In the rotating wrist of an underwater arm, two taper roller bearings sit back to back on a 75 mm spindle, and a clamp nut draws their inner rings together. This part separates those rings and so sets the preload. Nominally the rings' facing ends are 4 mm apart, but each pair of bearings differs slightly. The housing has a land about 99 mm in bore round the gap, which stands still while the part turns with the spindle. It runs in hydraulic oil that may carry traces of sea water. Twelve are needed each year.

Length is the only critical size, and it belongs to one pair of bearings. So the spacer is a plain ring that can be faced to suit at assembly: turned from tube, parted off slightly over the nominal 4 mm, then trimmed until the preload is right. Its two faces must stay parallel, or the bearings tilt.

The bore is 75.1 mm, which slides freely over the spindle. The outside is 81 mm, so it touches only the inner rings and stays 9 mm clear of the housing's land all round. That leaves about 720 mm² of face, and each 10 kN of clamping adds only 14 MPa. Strength is therefore no issue, and 316 stainless is chosen because water may get into the oil.

The model, in CadQuery:

```python
"""Bearing spacer. Faced to suit its pair of bearings, it sets their preload."""

import cadquery as cq

RUN = 0.05
BEARING = (75, 105, 20)
BEARING_Z = (78, 102)

bore = BEARING[0] + 2 * RUN
outside = BEARING[0] + 6
width = BEARING_Z[1] - BEARING_Z[0] - BEARING[2]

result = cq.Workplane("XY").circle(outside / 2).circle(bore / 2).extrude(width)
```
